Design the load-carrying middle of a micro servo's body. Sizes in mm; origin under the body's centre, x along it, z up. Covers 22.5×10 with R1.05 corners and 0.8 walls meet it at z4.4 and z12.6, rebated for 0.37×0.6 lips; four M1 screws pass at (±10.05,±3.75). Motor: Ø8 can, z4.4–16.4, at (−6.3,0), Ø2 nose on top. Ring jewel, Ø1.6×0.4, top z17.15, at (−4.2,1.64). Gear pins from z6.1: Ø0.8 at (−1.07,1.31) and (2.07,1.59), Ø1.2 at (1.92,−1.61); gears start at z9.1, z9.1, z10.75, tip radii 1.04, 2.45, 2.42. Dowel Ø0.8 from z15.1 at (−1.7,−2.9). Output at (6.6,0): Ø2.99 foot, z7.5–10.3, 55 N, or 130 N against a stop; its lug, 1.2 wide, radius 3.05, z10.5–13.7, stops at ±75° under 0.333 N m. Sensor below: Ø7.4×2.4, top z7.3, flat 3 mm toward motor. Board top z2.6, to be held down. Lead window 4.2×2.5, z3.7, −x wall. 20,000 yearly.

Gears come from above, motor and sensor from below, so the body is a ring with a 1.5 mm deck between them. It is injection moulded in PA6-GF30, stiff enough to carry the axes and cheap in 20,000 a year.

Moulded holes alone would not hold the gear centres. The pin seats are cored small and reamed to 0.01 mm under the pins. The foot's bearing is reamed to 3.00 mm; 55 N on 3.0 x 2.4 mm is 7.6 MPa. Against a stop, the lug's 135 N at z11.55 and the last wheel's 98 N at z15.2 lever the shaft about its upper bearing at z18.75. That puts some 130 N on the foot, or 18 MPa, still well under the 100 MPa or so that moist PA6-GF30 bears.

A bracket rises over the motor. Its 0.75 mm roof centres the nose and holds the jewel. Three crush ribs grip the can, and two glue wells sit at the bore's mouth, far from the gears.

The end stops are tied to the side walls. They meet the lug over about 1.0 x 2.1 mm at a radius of 2.5 mm, so 0.333 N m gives some 135 N and 62 MPa.

Four fingers with crushable pips hold the board down.

The model, in CadQuery:

```python
"""Middle case."""

import math
import cadquery as cq

LENGTH = 22.5
WIDTH = 10.0
CORNER_R = 1.05
LOWER_SEAM = 4.4
UPPER_SEAM = 12.6
OUTPUT = (6.6, 0)
SCREW_X = 10.05
SCREW_Y = 3.75
SCAR_W, SCAR_H, SCAR_T = 1.6, 0.6, 0.05  # where the middle case's gate is cut off
WALL, DRAFT, INNER_R = 0.8, 0.5, 0.3
LIP_T, LIP_H, LIP_TAPER, SIDE_LIP, END_LIP = 0.37, 0.6, 10, 16.4, 4.0  # half laps at both seams
CLEAR_D = 1.1
SCREW_BOSS_R = 1.2
GEAR_DECK, GEAR_DECK_T, THRUST_H, THRUST_D = 8.8, 1.5, 0.2, 1.4
SEAT_TOP = 19.1
SEAT_FLOOR = 5.9
SEAT_WALL = 0.75
REAM_STOCK, CORED = 0.1, 2 / 3  # the foot's bearing is moulded this much smaller a side, the pins' seats at this share of their size
BRACKET_X, BRACKET_ROOF_X, BRACKET_ROOF_W, BRACKET_ROOF_T = (-4.0, -1.4), -8.2, 6.2, 0.75  # stands over the motor and holds the lower jewel
DOWEL, DOWEL_L = (-1.7, -2.9), 4.0  # ties the bracket to the top case beside the second mesh
STOP_ANGLE, STOP_R, STOP_L = 75, 1.95, 3.0  # end stops each way from neutral
FINGER_X, FINGER_W, LEDGE = (-1.9, 3.1), 0.9, 0.9  # four fingers, each over a ledge of the bottom cover that carries the board
BOARD_ROOM, PIP_D, PIP_CRUSH = 0.2, 0.6, 0.04  # each finger stops short and ends in a pip, which crushes to the board's thickness
MOTOR = (-6.3, 0)
CAN_D = 8.0
CAN_L = 12.0
CAN_Z = 4.4
NOSE_D = 2.0
GLUE_GAP = 0.1
RIB_D, RIB_GRIP = 0.6, 0.04  # ribs round the can, deep enough to grip over the mould's tolerance
WELL_D, WELL_DEPTH, WELL_ANGLE = 1.2, 2.0, 40  # two glue wells at the mouth of the motor's bore, filled once it is home
POT_D = 7.4
POT_FLAT = 3.0
JEWEL_D = 1.6
JEWEL_T = 0.4
JEWEL_RELIEF_D = 1.0
END_PLAY, WHEEL_ROOM, LEAD_IN = 0.1, 0.15, 0.1  # at each end of a gear, round its tips
PRESS, CRUSH = 0.01, 0.08  # interference: in a reamed hole, and across the flats of a moulded seat
FOOT_D = 3.0
FOOT_TOP = 10.2
FOOT_BOSS_D = 4.3
LUG_W = 1.2


class Stage:
    def __init__(self, module, pinion, wheel, z):
        self.module, self.pinion, self.wheel, self.z = module, pinion, wheel, z


STAGES = [Stage(0.14, 10, 28, 18.2), Stage(0.14, 9, 36, 17.3), Stage(0.18, 9, 26, 9.1), Stage(0.2, 9, 23, 10.75), Stage(0.3, 9, 24, 13.7)]
SHIFT = 0.4
PINION_ADDENDUM = 0.9
FIRST_ANGLE, SECOND_ANGLE, LAST_ANGLE = 38, -6, 199  # motor to gear 1, gear 1 to gear 2, output to gear 4
THIN_PIN_D, THICK_PIN_D, PIN_L = 0.8, 1.2, 13.0  # gears 2 and 3 turn on thin pins, gear 4 on the thick one
BOARD_Z = 2.0
BOARD_T = 0.6
RELIEF_Z = 3.7
NOTCH = (4.2, 2.5)
ON_FLOOR = (True, True, False)
SCREWS = [(sx * SCREW_X, sy * SCREW_Y) for sx in (-1, 1) for sy in (-1, 1)]
CAN_TOP = CAN_Z + CAN_L
BRACKET_TOP = CAN_TOP + BRACKET_ROOF_T
THRUST_Z = GEAR_DECK + THRUST_H
POT_TOP = GEAR_DECK - GEAR_DECK_T
POT_RIB_X = OUTPUT[0] - POT_FLAT - GLUE_GAP
BOARD_TOP = BOARD_Z + BOARD_T


def polar(origin, distance, angle):
    return origin[0] + distance * math.cos(math.radians(angle)), origin[1] + distance * math.sin(math.radians(angle))


def bearing(a, b):
    return math.degrees(math.atan2(b[1] - a[1], b[0] - a[0]))


def tip_r(stage, wheel):
    return stage.module * (stage.wheel / 2 + 1 - SHIFT if wheel else stage.pinion / 2 + PINION_ADDENDUM + SHIFT)


def centres(stage):
    return stage.module * (stage.pinion + stage.wheel) / 2


def lay_out_train():
    """The six axes from motor to output."""
    apart = [centres(s) for s in STAGES]
    first = polar(MOTOR, apart[0], FIRST_ANGLE)
    second = polar(first, apart[1], SECOND_ANGLE)
    fourth = polar(OUTPUT, apart[4], LAST_ANGLE)
    span = math.dist(second, fourth)
    swing = math.degrees(math.acos((apart[2] ** 2 + span ** 2 - apart[3] ** 2) / (2 * apart[2] * span)))
    return [MOTOR, first, second, polar(second, apart[2], bearing(second, fourth) + swing), fourth, OUTPUT]


AXES = lay_out_train()
FIRST, SECOND, THIRD, FOURTH = AXES[1:5]
PINS = [(SECOND, THIN_PIN_D), (THIRD, THIN_PIN_D), (FOURTH, THICK_PIN_D)]
PIN_Z, DOWEL_Z = SEAT_TOP - PIN_L, SEAT_TOP - DOWEL_L
LOWER_SEATS = [*((at, d - PRESS, mouth, SEAT_FLOOR) for (at, d), mouth in zip(PINS, (THRUST_Z, THRUST_Z, STAGES[3].z - END_PLAY))), (DOWEL, THIN_PIN_D - PRESS, BRACKET_TOP, DOWEL_Z - PIN_Z + SEAT_FLOOR)]


def level(z, at=(0, 0), angle=0):
    """A workplane at height z, with its origin over a point and its x axis toward the angle."""
    return cq.Workplane(cq.Plane(origin=(*at, z), xDir=(*polar((0, 0), 1, angle), 0), normal=(0, 0, 1)))


def spread(height):
    """How far the draft moves a wall over a height."""
    return height * math.tan(math.radians(DRAFT))


def post(at, d, z0, z1):
    """An upright round boss or hole."""
    return level(z0, at).circle(d / 2).extrude(z1 - z0)


def cone(at, z0, r0, z1, r1):
    """An upright cone, of radius r0 at z0 and r1 at z1."""
    return cq.Solid.makeCone(r0, r1, abs(z1 - z0), cq.Vector(*at, z0), cq.Vector(0, 0, math.copysign(1, z1 - z0)))


def lead_in(at, d, z, way, size=LEAD_IN):
    """Chamfers the mouth at z of a hole that runs up (way 1) or down (-1) from there."""
    return cone(at, z, d / 2 + size, z + way * 2 * size, d / 2 - size)


def drill_for(d):
    return round(CORED * d, 1)


def pin_seat(at, d, mouth, floor, reamed):
    """A pin's blind seat as it is moulded, or after reaming; it ends in the drill's point."""
    way, core_d = math.copysign(1, floor - mouth), drill_for(d)
    hole = post(at, d if reamed else core_d, min(mouth, floor), max(mouth, floor)).union(cq.Workplane(obj=lead_in(at, d, mouth, way)))
    if reamed:
        point = cone(at, floor, core_d / 2, floor + way * core_d / 2 / math.tan(math.radians(59)), 0)
        hole = hole.union(cq.Workplane(obj=point))
    return hole


def seat(at, z, d, flats, depth):
    """A moulded seat for a round piece, from its mouth at z: its flats crush, and so grip and centre it over the mould's tolerance."""
    corner_r = (d - CRUSH) / 2 / math.cos(math.pi / flats)
    corners = [polar((0, 0), corner_r, 360 * i / flats) for i in range(flats)]
    section = level(z, at).polyline(corners).close().extrude(depth)
    section = section.intersect(level(z, at).circle(d / 2 + CRUSH / 2).extrude(depth))
    return section.union(cq.Workplane(obj=lead_in(at, d, z, math.copysign(1, depth))))


def make_lips(z, height):
    """The lips on a seam, along the four walls, tapered outside as their lead-in."""
    length, width = LENGTH - 2 * (WALL - LIP_T), WIDTH - 2 * (WALL - LIP_T)
    return (
        level(z).rect(SIDE_LIP, width).extrude(height)
        .union(level(z).rect(length, END_LIP).extrude(height))
        .cut(level(z).rect(LENGTH - 2 * WALL, WIDTH - 2 * WALL).extrude(height))
        .intersect(level(z).rect(length, width).extrude(height, taper=LIP_TAPER))
    )


def inside_plan():
    """Plan of the room between the bracket, the walls and the two screw bosses at the output's end."""
    x0, x1 = BRACKET_X[1], LENGTH / 2 - WALL
    return (
        cq.Sketch()
        .push([((x0 + x1) / 2, 0)])
        .rect(x1 - x0, WIDTH - 2 * WALL)
        .reset()
        .push(SCREWS[2:])
        .circle(SCREW_BOSS_R, mode="s")
        .reset()
        .vertices("not <X")
        .fillet(INNER_R + LEAD_IN)
    )


def relief_notch():
    """The window for the strain relief's neck, across the lower seam."""
    return level(RELIEF_Z, (-LENGTH / 2, 0)).box(3 * WALL, *NOTCH)


def half_boss(at, d, angle, z0, z1):
    """The half of a boss that lies toward the angle."""
    return level(z0, at, angle).moveTo(0, -d / 2).threePointArc((d / 2, 0), (0, d / 2)).close().extrude(z1 - z0)


def make_motor_bore():
    """The room for the can, which goes in dry between three crush ribs, and its glue wells."""
    bottom, r = LOWER_SEAM - LIP_H, (CAN_D + GLUE_GAP) / 2
    ribs = level(LOWER_SEAM + WALL, MOTOR).polarArray((CAN_D + RIB_D) / 2 - RIB_GRIP, 90, 360, 3).circle(RIB_D / 2).extrude(CAN_L)
    room = cq.Workplane(obj=cone(MOTOR, CAN_TOP, r, bottom, r + spread(CAN_TOP - bottom))).cut(ribs)
    for side in (-1, 1):
        room = room.union(post(polar(MOTOR, CAN_D / 2, side * WELL_ANGLE), WELL_D, LOWER_SEAM, LOWER_SEAM + WELL_DEPTH))
    return room


def make_pot_pocket():
    """Round toward the end wall, square toward the lugs: the pocket keys it."""
    height = POT_TOP - LOWER_SEAM
    play = GLUE_GAP + spread(height)
    r, flat = POT_D / 2 + play, POT_FLAT + play
    return (
        level(LOWER_SEAM, OUTPUT)
        .moveTo(0, -r)
        .threePointArc((r, 0), (0, r))
        .lineTo(-flat, r)
        .lineTo(-flat, -r)
        .close()
        .extrude(height, taper=DRAFT)
    )


def make_stops():
    """The two end stops, widening toward the deck and clear of the third and fourth gears."""
    height = UPPER_SEAM - GEAR_DECK
    grow = spread(height)
    stops = cq.Workplane()
    for side in (-1, 1):
        stops = stops.add(
            level(GEAR_DECK, OUTPUT, side * STOP_ANGLE)
            .center(STOP_R + WIDTH / 2, side * (LUG_W + STOP_L) / 2)
            .rect(WIDTH + 2 * grow, STOP_L + 2 * grow)
            .extrude(height, taper=DRAFT)
            .intersect(level(GEAR_DECK).box(LENGTH, WIDTH - 2 * (WALL - LEAD_IN), height, centered=ON_FLOOR))
        )
    stops = stops.combine()
    for at, stage in ((THIRD, STAGES[2]), (FOURTH, STAGES[3])):
        r = tip_r(stage, wheel=True) + 2 * WHEEL_ROOM
        stops = stops.cut(cq.Workplane(obj=cone(at, GEAR_DECK, r - grow, UPPER_SEAM, r)))
    return stops


reamed = True

thin_boss, thick_boss = THIN_PIN_D + 2 * SEAT_WALL, THICK_PIN_D + 2 * SEAT_WALL
outline = cq.Sketch().rect(LENGTH, WIDTH).vertices().fillet(CORNER_R)
case = level(LOWER_SEAM).placeSketch(outline).extrude(UPPER_SEAM - LOWER_SEAM, taper=DRAFT)
case = case.union(make_lips(UPPER_SEAM, LIP_H)).union(make_lips(LOWER_SEAM, -LIP_H))
case = case.union(level(LOWER_SEAM, (LENGTH / 2, 0)).box(2 * SCAR_T, SCAR_W, SCAR_H, centered=ON_FLOOR))

# Sunk gear deck
case = case.cut(level(UPPER_SEAM).placeSketch(inside_plan()).extrude(GEAR_DECK - UPPER_SEAM, taper=DRAFT))

# Bracket over the motor, with the dowel's boss
bracket_at, bracket_l = (sum(BRACKET_X) / 2, 0), BRACKET_X[1] - BRACKET_X[0]
case = case.union(level(UPPER_SEAM, bracket_at).rect(bracket_l, WIDTH - 2 * WALL).extrude(LIP_H))
case = case.union(
    level(UPPER_SEAM + LIP_H, bracket_at)
    .rect(bracket_l, WIDTH - 2 * (WALL + END_PLAY))
    .extrude(BRACKET_TOP - UPPER_SEAM - LIP_H, taper=DRAFT)
)
roof_l = BRACKET_X[1] - WALL / 2 - BRACKET_ROOF_X
case = case.union(
    level(CAN_TOP, (BRACKET_ROOF_X + roof_l / 2, 0))
    .rect(roof_l, BRACKET_ROOF_W)
    .extrude(BRACKET_ROOF_T)
    .edges("|Z")
    .fillet(CORNER_R)
)
dowel_r = thin_boss / 2 - LEAD_IN
case = case.union(cq.Workplane(obj=cone(DOWEL, BRACKET_TOP, dowel_r, GEAR_DECK, dowel_r + spread(BRACKET_TOP - GEAR_DECK))))

# Slot for the second gear, which runs beside the can
slot_room = WHEEL_ROOM + spread(BRACKET_TOP - GEAR_DECK)
case = case.cut(
    level(BRACKET_TOP, SECOND, bearing(MOTOR, SECOND))
    .rect(2 * (math.dist(MOTOR, SECOND) - CAN_D / 2 + slot_room), 2 * (tip_r(STAGES[2], wheel=False) + slot_room))
    .extrude(GEAR_DECK - BRACKET_TOP, taper=DRAFT)
)
case = case.cut(make_motor_bore())
case = case.cut(seat(MOTOR, CAN_TOP, NOSE_D, 4, BRACKET_ROOF_T))
case = case.cut(seat(FIRST, BRACKET_TOP, JEWEL_D, 4, -JEWEL_T))
case = case.cut(post(FIRST, JEWEL_RELIEF_D, CAN_TOP, BRACKET_TOP))

# End stops, tied to the side walls
case = case.union(make_stops())

# Thrust bosses; half a boss backs the thick pin up to its gear, and the third wheel passes its open side
case = case.union(post(SECOND, THRUST_D, GEAR_DECK, THRUST_Z))
case = case.union(post(THIRD, thin_boss, GEAR_DECK, THRUST_Z))
case = case.union(half_boss(FOURTH, thick_boss + WALL, bearing(THIRD, FOURTH), GEAR_DECK, STAGES[3].z - END_PLAY))

# Bearing of the output's foot
case = case.union(post(OUTPUT, FOOT_BOSS_D, GEAR_DECK, FOOT_TOP))
case = case.cut(post(OUTPUT, FOOT_D - (0 if reamed else 2 * REAM_STOCK), POT_TOP, FOOT_TOP))
case = case.cut(cq.Workplane(obj=lead_in(OUTPUT, FOOT_D, FOOT_TOP, -1)))

# Potentiometer pocket, and the room between it and the motor
case = case.cut(make_pot_pocket())
room_x = (BRACKET_X[1], POT_RIB_X - WALL)
room_grow = spread(POT_TOP - LOWER_SEAM)
case = case.cut(
    level(LOWER_SEAM, (sum(room_x) / 2, 0))
    .rect(room_x[1] - room_x[0] + 2 * room_grow, WIDTH - 2 * (WALL + LEAD_IN) + 2 * room_grow)
    .extrude(POT_TOP - LOWER_SEAM, taper=DRAFT)
)

# Lower seats of the pins, in bosses under the deck
for at, d in PINS:
    case = case.union(post(at, d + 2 * SEAT_WALL, SEAT_FLOOR - WALL, POT_TOP))
for lower in LOWER_SEATS:
    case = case.cut(pin_seat(*lower, reamed))

# Fingers that hold the board down
finger_y = WIDTH / 2 - WALL - LEDGE / 2
finger_end = BOARD_TOP + BOARD_ROOM
roots = [(x, side * finger_y) for x in FINGER_X for side in (-1, 1)]
tips = [(x, side * (finger_y - END_PLAY / 2)) for x in FINGER_X for side in (-1, 1)]
case = case.union(level(LOWER_SEAM - LIP_H).pushPoints(roots).box(FINGER_W, LEDGE, LIP_H, centered=ON_FLOOR))
case = case.union(
    level(finger_end).pushPoints(tips).box(FINGER_W, LEDGE - END_PLAY, LOWER_SEAM - LIP_H - finger_end, centered=ON_FLOOR)
)
for at in tips:
    case = case.union(cq.Workplane(obj=cone(at, finger_end, PIP_D / 2, BOARD_TOP - PIP_CRUSH, LEAD_IN / 2)))

case = case.cut(relief_notch())
for at in SCREWS:
    case = case.cut(post(at, CLEAR_D, LOWER_SEAM, UPPER_SEAM))
    case = case.cut(cq.Workplane(obj=lead_in(at, CLEAR_D, LOWER_SEAM, 1)))

result = case
```
